A hospital cart has a top plate and, in front of it and 50 mm lower, a shelf for a laptop with a drawer below. The shelf has no other support than this part, one at each side.

- Both plates are 35 thick and 440 wide, with their side edges in line.
- Top plate: M6 threads in the edge's mid-height at 0 and 220 mm, measured forward from the rear one. The plate runs from -56 to 290.
- Shelf: M6 threads likewise at 430 and 525, 50 lower. It begins 4 mm ahead of the top plate and ends at 566.
- Load: shelf, laptop and full drawer weigh 20 kg, centred at 430. A user leans on the front edge with 200 N. Both sides share this.
- Staff brush past it, and it is wiped daily.
- Needed: 120 a year.

Two plate edges in line and 50 mm apart in height ask for a flat, cranked strap. I laser-cut it from 12 mm 6061-T6, drill it and powder coat it with the rest of the cart.

The strap is 35 mm deep, so where it runs level it is flush with the plates' tops and undersides and leaves no ledge that collects dirt. From 270 to 400 it slopes down, past the top plate's front end and the rear of the shelf. There part of both edges stays bare, and beside the last 20 mm of the top plate the strap's top is a sloping ledge 12 mm wide, which has to be wiped too. The lower corners are set back 8 mm from the upper ones, which keeps the sloping part at 35 mm too.

The worst section is at the top plate's front screw. Half the load gives 98 N × 0.21 m + 100 N × 0.346 m = 55 N m. With the 6.6 mm hole taken out, the stress is about 23 MPa, so the strap is chosen for stiffness and looks rather than strength. Two M6 screws at each plate keep the shelf from turning. Corners are rounded to 12 mm in side view for people who brush past. That is not enough: the strap stands 12 mm proud of the plates, and square edges round its outer face would scrape hands and catch sleeves. So I round these to 2 mm before coating. The inner face's edges are only deburred, as a rounding there would leave a groove along the plates that collects dirt. This makes left and right straps, 60 of each a year, from the same drilled blank. The program draws the right one, and the left one is its mirror image.

The part in OpenSCAD (millimetres):

```openscad
// Right cart cheek, drawn flat: x runs forward, with the top plate's rear thread at -280;
// y is the height above the floor, with the top plate's underside at 1085; z is the
// thickness, from the plates outward. The left one is its mirror image.

$fn = 96;
eps = 0.01;

M6_CLEARANCE = 6.6;
CART_COLUMN_TOP = 1085;
CART_TOP = [-336, 10, 440];
CART_TOP_T = 35;
CART_SHELF = [14, 286];
CART_SHELF_Z = 1035;
CHEEK_T = 12;
CORNER_R = 12;
EDGE_R = 2;

CHEEK_SPOTS = [
    for (x = [-280, -60]) [x, CART_COLUMN_TOP + CART_TOP_T / 2],
    for (x = [150, 245]) [x, CART_SHELF_Z + CART_TOP_T / 2]
];

high = CART_COLUMN_TOP;
low = CART_SHELF_Z;
t = CART_TOP_T;
x0 = CART_TOP[0] + 14;
x1 = CART_TOP[1] - 20;
x2 = 120;
x3 = CART_SHELF[1] - 14;

outline = [
    [x0, high], [x1 - 8, high], [x2 - 8, low], [x3, low],
    [x3, low + t], [x2, low + t], [x1, high + t], [x0, high + t]
];

function heading(v) = atan2(v[1], v[0]);
function unit(a) = [cos(a), sin(a)];

// Arc at corner p between its neighbours a and b, on an outline moved inward by inset.
// The outline runs counterclockwise; inner corners turn the other way.
function corner(a, p, b, r, inset, steps) =
    let (
        u = p - a,
        v = b - p,
        turn = atan2(cross(u, v), u * v),
        side = sign(turn),
        start = heading(u) - 90,
        n1 = unit(start),
        n2 = unit(start + turn),
        centre = p - side * r * (n1 + n2) / (1 + n1 * n2)
    )
    [for (k = [0:steps]) centre + (side * r - inset) * unit(start + turn * k / steps)];

function rounded(points, r, inset, steps) =
    let (n = len(points))
    [
        for (i = [0:n - 1])
            each corner(points[(i + n - 1) % n], points[i], points[(i + 1) % n], r, inset, steps)
    ];

// Prism with corners of radius r and its upper edge rounded by edge_r.
module prism(points, depth, r, edge_r) {
    steps = $fn / 4;
    levels = [
        [0, 0],
        for (k = [0:steps])
            let (a = 90 * k / steps)
            [edge_r * (1 - cos(a)), depth - edge_r + edge_r * sin(a)]
    ];
    n = len(points) * (steps + 1);
    m = len(levels);
    skin = [
        for (level = levels)
            for (p = rounded(points, r, level[0], steps)) [p[0], p[1], level[1]]
    ];
    faces = [
        [for (i = [0:n - 1]) i],
        [for (i = [n - 1:-1:0]) (m - 1) * n + i],
        for (j = [0:m - 2])
            for (i = [0:n - 1])
                let (k = (i + 1) % n)
                each [
                    [j * n + i, (j + 1) * n + i, (j + 1) * n + k],
                    [j * n + i, (j + 1) * n + k, j * n + k]
                ]
    ];
    polyhedron(points = skin, faces = faces, convexity = 4);
}

module cheek() {
    difference() {
        // the outer face's edge is rounded, as people brush past
        prism(outline, CHEEK_T, CORNER_R, EDGE_R);
        for (p = CHEEK_SPOTS)
            translate([p[0], p[1], -eps])
                cylinder(d = M6_CLEARANCE, h = CHEEK_T + 2 * eps);
    }
}

cheek();
```
